This case is the swing arm of a cleaning robot's left wheel and holds its gears. Datum: the axle, on the face toward the wheel; u along the gear line, v down, z away from the wheel. At rest u slopes 14 degrees down toward the axle.
- Axle bush: 8 across, 3 long, with a key 2 wide and 1 proud toward +u.
- Gear pins of 2 at u -19.95 and -35.95, from z 1. Gear radii: 16.2 on the axle, then 13.3 and 12.8, within z 2.2 to 15; the middle gear starts at z 5.6.
- Motor on z 0 at u -51.45: spigot 6.4, M3 holes at v ±8.5.
- Pivot pin of 4 at (-51.55, 21.88); cheek at z -23.
- Cover on z 15, holes of 2.5 at (-61, -4), (-27, 20), (21, 4).
- Hanging 25 degrees lower, it shows a switch an upright face 26.1 behind and 42.4 above the pivot, at z 7.
- 26.5 N at z -11; 0.3 N m. Hair. 60,000 a year.

Arm and gearbox have the same supports to hold, so one ABS moulding is both. Its outline is a band round three circles: 19.3 mm about the axle, 14.5 about the motor and 6.5 about the pivot. The walls are 1.6 to 1.9 mm thick with their draft, which leaves 1.3 mm round the axle's gear. The floor is 2 mm, and the rim is flat for a cover that keeps hair out.

The wheel's load lies 11 mm outside the case and tries to twist the arm. So the pivot has a tube that runs 22.7 mm toward the wheel side and ends 0.3 mm from the cheek. Its bore tapers from 4.7 to 4.2 mm, which draws easily and guides the pin at the far end.

The bush's seat is 0.06 mm tight and has a slot for the key. The middle gear's pin stands in a post up to z 5.4, just under its gear. A fin 2.2 mm thick rises from the arm and stands upright at the switch only when the wheel hangs.

The part in FreeCAD (millimetres):

```python
"""Left gear case."""

import FreeCAD as App
import Part
from FreeCAD import Vector
from math import acos, atan2, copysign, cos, degrees, hypot, radians, sin, tan

SIDES = (-1, 1)
THIN = 2.0
RIB_DRAFT = 0.6
CLEAR = 3.2
SMALL_PILOT = 1.75
SMALL_BOSS = 4.6
PRESS, PIN_PRESS, PLAY, LEAD_IN = 0.06, 0.02, 0.2, 0.3  # on the diameter; the chamfer of a seat
AXLE_Y = 36
WHEEL_R = 32.5
WHEEL_GEARS = ((0.5, 12, 50), (0.5, 12, 52), (0.7, 12, 45))
ARM_L = 56
ARM_RISE = 9
ARM_DROP = 25
TRAIN_SLANT = 14
CASE_X, CASE_H, CASE_WALL, CASE_R, MOTOR_RING, PIVOT_RING = 121, 15, 1.8, 19.3, 14.5, 6.5
BUSH_D = 8
BUSH_L = 3
BUSH_KEY = 2
PIVOT_D = 4
GEAR_PIN = 2
MOTOR_SCREW = 8.5
CASE_SCREWS = ((-61, 4), (-27, -20), (21, -4))
POD_IN = 98
POD_ROOF = 57.5
POD_WALL = 2.2
DROP_BODY = (5.8, 12.8, 6.5)
DROP_PLUNGER = 2.7
DROP_SWITCH, DROP_PRESSED = (128, 8, POD_ROOF + POD_WALL + DROP_BODY[1] / 2), 1.5  # the arm presses it in the last 2 degrees of its drop


def polar(r, angle, x=0, y=0):
    return x + r * cos(radians(angle)), y + r * sin(radians(angle))


def centres(gears):
    module, pinion, wheel = gears
    return module * (pinion + wheel) / 2


SECOND_U = -centres(WHEEL_GEARS[2])
FIRST_U = SECOND_U - centres(WHEEL_GEARS[1])
MOTOR_U = FIRST_U - centres(WHEEL_GEARS[0])
PIVOT_UV = polar(ARM_L, 180 + ARM_RISE + TRAIN_SLANT)
PIVOT_Y, PIVOT_Z = polar(ARM_L, 180 + ARM_RISE, AXLE_Y, WHEEL_R)


def box(x0, x1, y0, y1, z):
    corners = [(x0, y0), (x1, y0), (x1, y1), (x0, y1), (x0, y0)]
    return Part.makePolygon([Vector(x, y, z) for x, y in corners])


def hull(circles, z):
    """The outline that a band takes round circles (x, y, r), given anticlockwise."""
    pairs = list(zip(circles, circles[1:] + circles[:1]))
    ways = [degrees(atan2(b[1] - a[1], b[0] - a[0]) - acos((a[2] - b[2]) / hypot(b[0] - a[0], b[1] - a[1]))) for a, b in pairs]
    edges = []
    for k, (a, b) in enumerate(pairs):
        wrap = (ways[k] - ways[k - 1]) % 360
        start, middle, end = [Vector(*polar(a[2], ways[k] - wrap * part, *a[:2]), z) for part in (1, 0.5, 0)]
        edges.append(Part.Arc(start, middle, end).toShape())
        edges.append(Part.LineSegment(end, Vector(*polar(b[2], ways[k], *b[:2]), z)).toShape())
    return Part.Wire(edges)


def drawn(plan, z0, z1, draft=RIB_DRAFT):
    """The outline plan(less, z) at z0, extruded to z1 and narrowing by the draft."""
    less = abs(z1 - z0) * tan(radians(draft))
    return Part.makeLoft([plan(0, z0), plan(less, z1)], True, True)


def post(d, z0, z1, at=((0, 0),), draft=None):
    """Round bosses, d across at z0. Up to 3 high they have no draft unless one is given."""
    height = abs(z1 - z0)
    less = height * tan(radians(RIB_DRAFT * (height > 3) if draft is None else draft))
    way = Vector(0, 0, copysign(1, z1 - z0))
    feet = [Vector(x, y, z0) for x, y in at]
    if less:
        return [Part.makeCone(d / 2, d / 2 - less, height, foot, way) for foot in feet]
    return [Part.makeCylinder(d / 2, height, foot, way) for foot in feet]


def hole(d, z0, z1, at=((0, 0),), draft=0):
    return post(d, z0, z1, at, draft)


def seat(d, z0, z1, at=((0, 0),), draft=0):
    """Holes with a lead-in at their mouth, z0."""
    return hole(d, z0, z1, at, draft) + hole(d + 2 * LEAD_IN, z0, z0 + copysign(LEAD_IN + 0.1, z1 - z0), at, 45)


def cored(d, z0, z1, at=((0, 0),)):
    """Deep holes, drafted from their mouth at z0 and d across half way in."""
    return seat(d + abs(z1 - z0) * tan(radians(RIB_DRAFT)), z0, z1, at, RIB_DRAFT)


def case_plan(less, z):
    return hull([(0, 0, CASE_R - less), (MOTOR_U, 0, MOTOR_RING - less), (*PIVOT_UV, PIVOT_RING - less)], z)


def bush(d, length, more=0.0):
    """A bush's outside, with the key that keeps it from turning in its seat."""
    key = Part.makeBox(d, BUSH_KEY + 2 * more, length, Vector(0, -BUSH_KEY / 2 - more, 0))
    key = key.common(Part.makeCylinder(d / 2 + 1 + more, length))
    return Part.makeCylinder(d / 2, length).fuse(key).removeSplitter()


def make_right_gear_case():
    tube = POD_IN + 0.3 - CASE_X
    case = drawn(case_plan, 0, CASE_H)
    # the striker, which stands square to the drop switch when the wheel hangs
    face, top = DROP_SWITCH[1] - DROP_PLUNGER + DROP_PRESSED - PIVOT_Y, DROP_SWITCH[2] + 2.4 - PIVOT_Z
    striker = drawn(lambda less, z: box(face - POD_WALL + less, face - less, 24 + less, top - less, z), 0, DROP_SWITCH[0] + 3 - CASE_X, 0.5)
    striker.Placement = App.Placement(Vector(*PIVOT_UV, 0), App.Rotation(Vector(0, 0, 1), ARM_DROP + TRAIN_SLANT))
    case = case.fuse(striker).removeSplitter()
    case = case.cut(drawn(lambda less, z: case_plan(CASE_WALL + less, z), CASE_H, THIN))
    case = case.fuse(post(SMALL_BOSS + 0.4, 0, CASE_H, CASE_SCREWS)).removeSplitter()
    case = case.cut(cored(SMALL_PILOT, CASE_H, THIN, CASE_SCREWS))
    # pivot tube, axle seat and gear pins
    case = case.fuse(post(8.4, 0, tube, [PIVOT_UV])).removeSplitter()
    case = case.cut(hole(PIVOT_D + PLAY + 0.5, THIN, tube, [PIVOT_UV], RIB_DRAFT))
    case = case.fuse(post(12.6, THIN, BUSH_L)).removeSplitter()
    case = case.cut(bush(BUSH_D - PRESS, BUSH_L, 0.1))
    case = case.fuse(post(5, THIN, 5.4, [(SECOND_U, 0)])).removeSplitter()
    case = case.cut(seat(GEAR_PIN - PIN_PRESS, 5.4, 1, [(SECOND_U, 0)]))
    case = case.cut(hole(GEAR_PIN - PIN_PRESS, THIN, 1, [(FIRST_U, 0)]))
    # the motor's pilot and screws
    case = case.cut(hole(6.6, 0, THIN, [(MOTOR_U, 0)]))
    case = case.cut(hole(CLEAR, 0, THIN, [(MOTOR_U, s * MOTOR_SCREW) for s in SIDES]))
    return case.removeSplitter()


part = make_right_gear_case()

result = part.mirror(Vector(0, 0, 0), Vector(0, 1, 0))
Part.show(result)
```
